Behind the elbow of a welding robot, this part carries a 6 kg wire feeder and the clamp of a 40 mm welding bundle, while the elbow swings at 180°/s. It joins an upright plate, 136 mm wide and 144 mm high, whose top edge stands 6 mm above the bracket's top face. Measured back from the plate and out from the centre line, the feeder's M6 screws are at 52 and 212 mm, ±36 mm, and the clamp's at 309 mm, ±31 mm. The plate is held by M8 cap screws at −44 and −10 mm across, 20 and 76 mm below the top face, and a key must reach them from behind. 400 a year.

A flat shelf this long would nod with every stop, so the bracket is a channel, open below and behind. Its flanks are 132 mm deep at the plate, where the bending is greatest, and taper to 32 mm at the rear.

The piece is laser cut from 3 mm S235 in two halves, parted along the centre line of the top. Each is bent once at a 3 mm inside radius, then they are butt welded and ground flush on top; no tooling is needed. A single sheet would foul the press brake at its second bend: the flanks are 129 mm deep inside but only 118 mm apart, so the first would reach (129 − 118)/√2 = 8 mm past the punch's centre line, 175 mm above its tip. The channel is 337 mm long, which leaves 28 mm behind the clamp's screws. At 124 mm wide it stands 6 mm inside each edge of the plate, room for a fillet weld outside.

Inside, the flanks are 118 mm apart, so the nearest M8 head has 8.5 mm beside it, and a long key passes through the open rear. All six holes in the top are 6.6 mm. Four openings in each flank take out weight. Powder coating follows welding.

CAD program (build123d, mm):

```python
"""Feeder bracket. x points forward and z up from the elbow's axis; the plate's rear face lies at x = -103, the bracket's top face at z = 32."""

import math
from dataclasses import dataclass, replace
from types import SimpleNamespace as Sizes
from build123d import *

WAYS = {"+X": Vector(1, 0, 0), "-X": Vector(-1, 0, 0), "+Y": Vector(0, 1, 0), "-Y": Vector(0, -1, 0), "+Z": Vector(0, 0, 1), "-Z": Vector(0, 0, -1)}
PITCH = {3: 0.5, 4: 0.7, 5: 0.8, 6: 1, 8: 1.25, 10: 1.5, 12: 1.75, 16: 2}  # ISO 261 coarse
CLEAR = {3: 3.4, 4: 4.5, 5: 5.5, 6: 6.6, 8: 9, 10: 11, 16: 18}  # ISO 273
LEAD_IN = 0.5
DRILL_POINT = 140
CENTRE = (0, 0)


def spot(way, level, point=CENTRE):
    """The point of a face that lies square to this way at this level."""
    xyz = list(point[:2])
    xyz.insert("XYZ".index(way[-1]), level)
    return Vector(*xyz)


def sense(way):
    return 1 if way[0] == "+" else -1


def back(way):
    return "+-"[way[0] == "+"] + way[1]


def facing(way, level, point=CENTRE):
    """The place at that point whose z runs along the way."""
    return Location(Plane(spot(way, level, point), x_dir=spot(way, 0, (1, 0)), z_dir=WAYS[way]))


def polar(radius, angle, centre=CENTRE):
    return centre[0] + radius * math.cos(math.radians(angle)), centre[1] + radius * math.sin(math.radians(angle))


def ring(diameter, count, start=0, centre=CENTRE):
    return [polar(diameter / 2, start + 360 * k / count, centre) for k in range(count)]


def grid(firsts, seconds, *radius):
    return [(a, b, *radius) for a in firsts for b in seconds]


def grown(outline, by):
    return [(a, b, r + by) for a, b, r in outline]


@dataclass(frozen=True)
class Holes:
    """Like holes in one face; way points out of their mouths. kind: drill, tap, ream (H7), seat (H7, flat floor) or pocket."""
    way: str
    level: float
    points: list
    d: float
    depth: float
    kind: str = "drill"
    through: bool = False
    fine: float = 0
    turn: float = 0  # of the whole pattern, about z

    @property
    def pitch(self):
        return self.fine or PITCH[self.d]

    @property
    def drill(self):
        return round(self.d - self.pitch + 0.01, 1) if self.kind == "tap" else self.d - (0.25 if self.d > 5 else 0.1) * (self.kind == "ream")

    @property
    def drilled(self):
        """Depth of the drill's full diameter."""
        return self.depth + (0 if self.through else 2.5 * self.pitch if self.kind == "tap" else 1.5 * (self.kind == "ream"))

    @property
    def floor(self):
        return self.level - sense(self.way) * self.depth

    def places(self, lift=0):
        return [Rot(0, 0, self.turn) * facing(self.way, self.level + sense(self.way) * lift, p) for p in self.points]

    def cleared(self, grip):
        """The clearance holes of the piece that these threads hold down."""
        return Holes(self.way, self.level + sense(self.way) * grip, self.points, CLEAR[self.d], grip, through=True)

    def mating(self):
        return replace(self, way=back(self.way))

    def from_behind(self):
        return replace(self, way=back(self.way), level=self.floor)

    def below(self, d, depth, kind="pocket", through=False):
        return Holes(self.way, self.floor, self.points, d, depth, kind, through)


FEEDER_LUG = Sizes(outline=[(-76, 40, 18), (-76, -48, 18), (-30, 0, 60)], near=-72, face=-95)
BRACKET = Sizes(width=124, top=32, thick=3, bend=3, plate=8, rear=-440)
BRACKET_FRONT = FEEDER_LUG.face - BRACKET.plate
BRACKET_SIDE = [(BRACKET_FRONT, -100), (-310, -32), (BRACKET.rear, 0)]
BRACKET_WINDOWS = [[(-140, -62, 7)], [(-168, -24, 14), (-200, -18, 11)], [(-234, -12, 11)], [(-272, -6, 9), (-298, -3, 8)]]
FEEDER = Sizes(rear=-345, front=-125, width=140, top=172, edge=18, pad=6, outlet=(44, 50), inlet=18, nipple=14, lid=146, seam=1.5)
FEEDER_THREADS = Holes("-Z", BRACKET.top + FEEDER.pad, grid((-315, -155), (-36, 36)), 6, 18, "tap", True)
BUNDLE = 40
BUNDLE_CLAMP = Sizes(at=-412, bed=BUNDLE - 1, pitch=62, screw=6, width=84, length=44, height=33, edge=5)
BUNDLE_CLAMP_THREADS = Holes("+Z", BRACKET.top - BRACKET.thick, ring(BUNDLE_CLAMP.pitch, 2, -90, (BUNDLE_CLAMP.at, 0)), BUNDLE_CLAMP.screw, 5.2, "tap", True)  # ISO 7040 lock nuts


def band(outline):
    """The arcs (a, b, radius, from, to) of a band round the circles, counter-clockwise."""
    turns = set()
    for a, b, r in outline:
        for c, d, s in outline:
            if math.hypot(c - a, d - b) > abs(r - s):
                turns.add(round(math.degrees(math.atan2(d - b, c - a) - math.acos((r - s) / math.hypot(c - a, d - b))) % 360, 9) % 360)
    turns, arcs = sorted(turns) or [0], []
    for start, end in zip(turns, turns[1:] + [turns[0] + 360]):
        u, v = polar(1, (start + end) / 2)
        outermost = max(outline, key=lambda c: c[0] * u + c[1] * v + c[2])
        if arcs and arcs[-1][:3] == outermost:
            start = arcs.pop()[3]
        arcs.append((*outermost, start, end))
    if len(arcs) > 1 and arcs[0][:3] == arcs[-1][:3]:
        arcs[0] = (*arcs[0][:3], arcs.pop()[3] - 360, arcs[0][4])
    first = min(range(len(arcs)), key=lambda k: outline.index(arcs[k][:3]))
    return arcs[first:] + arcs[:first]


def sketch(axis, level, outline):
    """The outline as a face square to the axis."""
    arcs = band(outline)
    if len(arcs) == 1:
        return Face(Wire.make_circle(arcs[0][2], Plane(facing("+" + axis, level, arcs[0]))))
    points = [[spot(axis, level, polar(r, t, (a, b))) for t in (start, (start + end) / 2, end)] for a, b, r, start, end in arcs]
    return Face(Wire([e for p, q in zip(points, points[1:] + points[:1]) for e in (Edge.make_three_point_arc(*p), Edge.make_line(p[2], q[0]))]))


def tiers(axis, *levels):
    """A ruled loft through (level, outline)."""
    return Solid.make_loft([sketch(axis, *level).outer_wire() for level in levels], ruled=True)


def prism(axis, outline, start, end, edge=0, draft=0):
    """The outline drawn out from start to end, where it is smaller by the draft and has its edge rounded."""
    if draft:
        solid = tiers(axis, (start, outline), (end, grown(outline, -abs(end - start) * math.tan(math.radians(draft)))))
    else:
        solid = Solid.extrude(sketch(axis, start, outline), spot(axis, end - start))
    return solid.fillet(edge, edges_at(solid, axis, end)) if edge else solid


def edges_at(shape, axis, level):
    k = "XYZ".index(axis)
    return [e for e in shape.edges() if all(abs(tuple(e @ t)[k] - level) < 1e-4 for t in (0, 0.3, 0.6))]


def polygon(axis, points, start, end):
    return Solid.extrude(Face(Wire.make_polygon([spot(axis, start, p) for p in points])), spot(axis, end - start))


def half_section(points):
    """A face through (radius, z), to be revolved about z."""
    return Face(Wire.make_polygon([(r, 0, z) for r, z in points]))


def spun(points):
    return Solid.revolve(half_section(points), 360, Axis.Z)


def cut(*shapes):
    add(list(shapes), mode=Mode.SUBTRACT)


def drill(*patterns):
    """Cuts these holes into the part that is being built."""
    for h in patterns:
        r, core = h.d / 2, h.drill / 2
        mouth = [(r + LEAD_IN, 0), (r, -LEAD_IN)] if h.kind in ("seat", "ream") else [(r, 0)]
        if h.through or h.kind in ("seat", "pocket"):
            end = [(0, -h.depth)]
        else:
            end = [(core, -h.depth), (core, -h.drilled)] * (h.kind != "drill") + [(0, -h.drilled - core / math.tan(math.radians(DRILL_POINT / 2)))]
        tool = spun([(0, 0), *mouth, (r, -h.depth), *end])
        cut(*(place * tool for place in h.places()))


def bent_section(axis, level, points, thick, radius):
    """Section of a bent sheet whose middle runs through the points."""
    with BuildSketch() as section:
        with BuildLine():
            FilletPolyline(*points, radius=radius + thick / 2)
        trace(line_width=thick)
    return Plane(spot(axis, level), x_dir=spot(axis, 0, (1, 0)), z_dir=WAYS["-Y" if axis == "Y" else "+" + axis]) * section.sketch.clean()


FEEDER_HOLES = FEEDER_THREADS.cleared(FEEDER.pad + BRACKET.thick)

b = BRACKET
side, top = (b.width - b.thick) / 2, b.top - b.thick / 2
with BuildPart() as bracket:
    extrude(bent_section("X", b.rear, [(-side, -110), (-side, top), (side, top), (side, -110)], b.thick, b.bend), BRACKET_FRONT - b.rear, dir=(1, 0, 0))
    cut(polygon("Y", BRACKET_SIDE + [(b.rear, -120), (BRACKET_FRONT, -120)], -b.width, b.width), *(prism("Y", w, -b.width, b.width) for w in BRACKET_WINDOWS))
    drill(FEEDER_HOLES, BUNDLE_CLAMP_THREADS.cleared(BRACKET.thick))

result = bracket.part
```
